- Drives a robot's wheel gear from a motor shaft; open, dry, within reach of pupils, who fit and remove it by hand.
- Datum: inboard face of the wheel gear, z outward.
- Wheel gear: PA6, 20 teeth, module 1.5, 20°, z = 0 to 6.5, 22.6 mm from the motor shaft; ratio 2 to 1.
- Motor shaft: 3.96 mm, two flats 3 mm apart from z = -0.1 to its end at 13.2; a groove 3.2 mm across from z = 9.7 to 11.7.
- A fixed bearing nose ends at z = -1.8. A 26.8 mm flange on the gear's axis starts at z = 6.9.
- Load: 0.2 N m when the wheel is blocked.
- 20,000 a year.

A ratio of 2 needs ten teeth. At 7.5 mm radius they carry 0.2 / 0.0075 = 27 N, about 15 MPa at the root over a 6 mm width. Acetal bears that, and runs well dry against PA6. The teeth end 0.9 mm before the flange.

The bore has two flats with 0.04 mm of play. To hold the pinion without a screw, two arms reach 6.2 mm along the shaft's round sides, with barbs that drop into its groove. Each barb has to spring out 0.33 mm at its middle, but 0.44 mm for its edges to clear the round shaft. The arms are 1 mm thick but curve round the shaft, so their inner edges lie 1.05 mm from the neutral line: bending over 5 mm strains them by about 3 × 1.05 × 0.44 / 5² = 5.5 %. Acetal stands that a few times, but only about 4 % when pupils fit and remove the pinion again and again. Before it is made, the arms must be narrowed from 2.9 to 2 mm at their root; the barbs then spring out 0.36 mm, and the strain falls to 3 × 0.79 × 0.36 / 5² = 3.4 %. The barbs' holding face slopes at 45°, so a firm pull takes the pinion off.

A ring-shaped recess from one face, 3.5 mm deep, keeps the moulded section between bore and teeth even.

CAD program (build123d, mm):

```python
"""Pinion. Ten teeth from z = 0; two barbed arms below them snap into the groove at the motor shaft's end, and pull off again over a slope of 45 degrees.
Drawn upside down: z = 0 here is the brief's z = 6, and z points inboard, toward the motor."""

from math import acos, cos, degrees, radians, sin, tan
from build123d import *

GRID = 15
MOTOR_L = 4 * GRID
BODY_SIDE = MOTOR_L / 2
GEAR_AT = 38.5
PLAY = 0.2
CAP_T = 1.5
POST_H = 6.8
CAN_L = 30.8
CAN_BOSS_H = 2
CAN_REAR = CAP_T + POST_H + PLAY
CAN_FRONT = CAN_REAR + CAN_L
PLANET_W = 3.2
DOWEL_L = 6
BORE_LEAD = 0.2
CARRIER_FLOOR = 0.8  # in the gearbox, under the pressed-in end of the motor shaft
DOWEL_SEAT = DOWEL_L - PLANET_W - PLAY
CARRIER_T = DOWEL_SEAT + CARRIER_FLOOR
STAGE_1 = CAN_FRONT + CAN_BOSS_H + PLAY
CARRIER_1 = STAGE_1 + PLANET_W + PLAY
STAGE_2 = CARRIER_1 + CARRIER_T + PLAY
CARRIER_2 = STAGE_2 + PLANET_W + PLAY
SHAFT_AT = CARRIER_2 + CARRIER_FLOOR
AXLE_D = 4
SHAFT_D = 3.96
SHAFT_FLATS = 3
SNAP_AT, SNAP_W, SNAP_D = 25.5, 2, 3.2  # groove for the pinion's barbs
MODULE = 1.5
PINION_Z = 10
PINION_W = 6  # clears the flange on the gear's axis
COARSE_THIN = 0.15
ARM_D, ARM_L, ARM_W, ARM_TAPER = 6, 6.2, 2.9, 3  # the pinion's snap arms
PINION_HUB_R, PINION_RIM_R, PINION_WEB = 3.2, 4.4, 2.5
PINION_AT = BODY_SIDE + GEAR_AT
CATCH = SHAFT_AT + SNAP_AT + SNAP_W - PINION_AT - PINION_W  # from the pinion's teeth to the far wall of the groove
BARB_CREST = (SHAFT_D - SNAP_D) / 2 - CATCH


def polar(radius, angle):
    return radius * cos(radians(angle)), radius * sin(radians(angle))


def turned(*points):
    """Half section in the XZ plane, from (radius, height) points."""
    with BuildSketch(Plane.XZ) as section:
        Polygon(*points, align=None)
    return section.sketch


def gear_section(module, teeth, thin, tip=None, root=None, z=0):
    """Involute teeth of 20 degrees, the first on +x. Small pinions are relieved under their base circle."""
    pitch = module * teeth / 2
    base = pitch * cos(radians(20))
    tip, root = tip or pitch + module, root or pitch - 1.25 * module
    start = max(base, root)

    def half_tooth(r):
        roll = acos(base / r)
        return 90 / teeth - degrees(thin / (2 * pitch) + tan(roll) - roll - tan(radians(20)) + radians(20))

    radii = (start, start + 0.4 * (tip - start), tip)
    with BuildSketch(Plane.XY.offset(z)) as section:
        with BuildLine():
            for n in range(teeth):
                middle, following = n * 360 / teeth, (n + 1) * 360 / teeth
                for side in (-1, 1):
                    ThreePointArc(*[polar(r, middle + side * half_tooth(r)) for r in radii])
                    if root < start:
                        Line(*[polar(r, middle + side * half_tooth(start)) for r in (root, start)])
                ThreePointArc(*[polar(tip, middle + side * half_tooth(tip)) for side in (-1, 0, 1)])
                ThreePointArc(polar(root, middle + half_tooth(start)), polar(root, (middle + following) / 2), polar(root, following - half_tooth(start)))
        make_face()
    return section.sketch


bore, barb = SHAFT_D / 2 + 0.03, SNAP_D / 2 + 0.05
with BuildPart() as pinion:
    revolve(turned((bore, 0), (bore, SNAP_W - CATCH - 0.1), (barb, BARB_CREST + 0.4), (barb, BARB_CREST), (bore, -CATCH), (bore, -ARM_L), (ARM_D / 2, -ARM_L), (ARM_D / 2 + 0.2, 0)), Axis.Z)
    with BuildSketch():
        Rectangle(2 * ARM_D, ARM_W)
    extrude(amount=-ARM_L, taper=ARM_TAPER, mode=Mode.INTERSECT)
    extrude(gear_section(MODULE, PINION_Z, COARSE_THIN), PINION_W)
    with BuildSketch():
        Circle(bore)
        Rectangle(2 * AXLE_D, SHAFT_FLATS + 0.04, mode=Mode.INTERSECT)
    extrude(amount=PINION_W, mode=Mode.SUBTRACT)
    chamfer(pinion.faces().sort_by(Axis.Z)[-1].inner_wires()[0].edges(), BORE_LEAD)
    revolve(turned((PINION_HUB_R + 0.05, PINION_WEB), (PINION_RIM_R - 0.05, PINION_WEB), (PINION_RIM_R, PINION_W), (PINION_HUB_R, PINION_W)), Axis.Z, mode=Mode.SUBTRACT)

result = pinion.part
```
